- Innermost layer of a 400 V transformer coil wound from copper foil. It insulates the first turn from the earthed core and is the surface that the foil is wound on.
- Datum: the coil's axis and underside. The coil is 800 high.
- Foil: inner face 204 x 416 in plan, corners R29, from 30 to 750 above the underside.
- The foil starts on a copper bar, 82.6 x 7.9, upright at the middle of one short side. The bar lies inside the foil, against it, with a tapered filler 18 wide along each edge.
- Core with its bands: 71 from the axis at the long sides and 191.3 at the bar's side. Bars 12 wide are driven into the gap, 57 apart on the long sides.
- Short circuit: the coil is pressed inward with 0.63 MPa, which those bars carry.
- Heat: about 200 W/m² passes through to the air gap. Room up to 40 °C, winding rise up to 100 K.
- Resin is later poured on the coil's ends and must not run out.
- Yearly need: 900.

This layer needs to be thin for heat, sound as insulation and shaped to take the start bar. I wind it from epoxy prepreg on the coil's own mandrel, so it cures onto the foil without a loose joint.

Five turns make 1 mm, so a flaw in one turn is covered by the others. At about 0.2 W/mK, 200 W/m² costs 200 x 0.001 / 0.2 = 1 K. In a short circuit a bar in the middle of the row presses on it with 0.63 x 57 / 12 = 3 MPa.

At the bar the wrap dips inward by 7.9, the bar's thickness, with an 18 long ramp on each side for the fillers. The foil then runs flat over the bar; on a plain oblong, every later turn would bulge there. Behind the dip, 7.7 is left to the core's bands for a wedge.

It runs the full 800, so it passes the foil by 30 below and 50 above. That lengthens the path over the surface to the core, and the rims hold the poured resin.

The part in CadQuery (millimetres):

```python
"""Inner wrap."""

import cadquery as cq

INCH = 25.4
COIL_H = 800
LV_BORE = (101, 207, 28)  # sets the gap to the HV winding, for about 6.5% impedance
WRAP_T = 1  # five turns of prepreg under the first turn of foil, and five over the last
BAR_W = 3.25 * INCH  # the next stock busbar over 80
BAR_T = 5 * INCH / 16
LEAD_RAMP = 18  # a tapered filler on each side of a bar carries the wrap down to the foil, and a flat one closes the room under its foot


def foil_side():
    """Outline of the wrap against the foil; it ramps in round the lead bar at the rear."""
    w, d, r = (size + WRAP_T for size in LV_BORE)
    foil, crown = BAR_W / 2 + LEAD_RAMP, BAR_W / 2
    return (
        cq.Workplane("XY")
        .moveTo(w, r - d)
        .lineTo(w, d - r)
        .tangentArcPoint((w - r, d), relative=False)
        .lineTo(foil, d)
        .lineTo(crown, d - BAR_T)
        .lineTo(-crown, d - BAR_T)
        .lineTo(-foil, d)
        .lineTo(r - w, d)
        .tangentArcPoint((-w, d - r), relative=False)
        .lineTo(-w, r - d)
        .tangentArcPoint((r - w, -d), relative=False)
        .lineTo(w - r, -d)
        .tangentArcPoint((w, r - d), relative=False)
        .close()
    )


air_side = foil_side().offset2D(-WRAP_T)

result = foil_side().extrude(COIL_H).cut(air_side.extrude(COIL_H))
```
